Drips from two lyse bottles must not reach the steel floor of an analyzer, so a part is wanted that catches them, keeps its place without tools and lifts out for washing with hypochlorite. Measured from the front one of two M4 button heads on that floor (7.6 wide, 2.2 high, the other 26 mm behind it), the bottles stand centred 24 left and 80 back (56 wide, 78 deep) and 32 left and 12 back (44 x 44); a wall rises 14 mm to the right, a foot's screw in its 5.5 mm collar stands 1.7 mm proud of the floor 65 left and 6 back, and the door's parts begin 72 mm to the left. Users lift a bottle at most 15 mm before drawing it out to the left, and 2,000 sets are built a year.

A leakproof floor asks for no seams, and PP stands both lyse and bleach. Vacuum forming gives that from one sheet, about 1 mm thick when formed, with a simple tool that suits 2,000 a year.

The tray is 74 x 142 mm and 12 high, so a 15 mm lift clears its rim. Sides lean 5 degrees and corners are round, as the sheet must draw evenly and release.

Two hollow dimples, 2.8 mm high underneath, drop over the screw heads. They locate the tray without piercing it. Both lie in the free strip beside the small bottle, where they also keep it from sliding to the right.

With both bottles standing in it, about 40 mL of room is left. That holds drips and a drained hose, but not a bottle that empties itself.

The model, in CadQuery:

```python
"""Bottle tray, in the analyzer's coordinates: x to the right, y to the back, z up.

The front screw head, from which the brief measures, stands at (-72, 50, 11.5).
"""

import cadquery as cq

FLOOR = 10
T = 1.5
SKIN = 1
DECK = FLOOR + T
TRAY = (-133, -59, 34, 176, 12)
TRAY_SCREWS = [(-72, 50, DECK), (-72, 76, DECK)]


def cone(d0, d1, z0, z1, place):
    x, y, z = place
    return cq.Solid.makeCone(d0 / 2, d1 / 2, z1 - z0, pnt=cq.Vector(x, y, z + z0))


def tray_body(size, heads, wall):
    """A seamless tray; dimples over two screw heads keep its place, and it lifts out."""
    x0, x1, y0, y1, high = size
    outline = (
        cq.Sketch()
        .rect(x1 - x0 - 2 * wall, y1 - y0 - 2 * wall)
        .vertices()
        .fillet(8 - wall)
    )
    rim = cq.Plane(
        origin=((x0 + x1) / 2, (y0 + y1) / 2, DECK + high),
        xDir=(1, 0, 0),
        normal=(0, 0, -1),
    )
    body = (
        cq.Workplane(rim)
        .placeSketch(outline)
        .extrude(high - wall, taper=5)
        .faces("<Z")
        .edges()
        .fillet(3 - wall)
    )
    for p in heads:
        body = body.cut(cq.Workplane(obj=cone(11 + 2 * wall, 7 + wall, 0, 2.8 + wall, p)))
    return body


size = TRAY
heads = TRAY_SCREWS

result = tray_body(size, heads, 0).cut(tray_body(size, heads, SKIN))
```
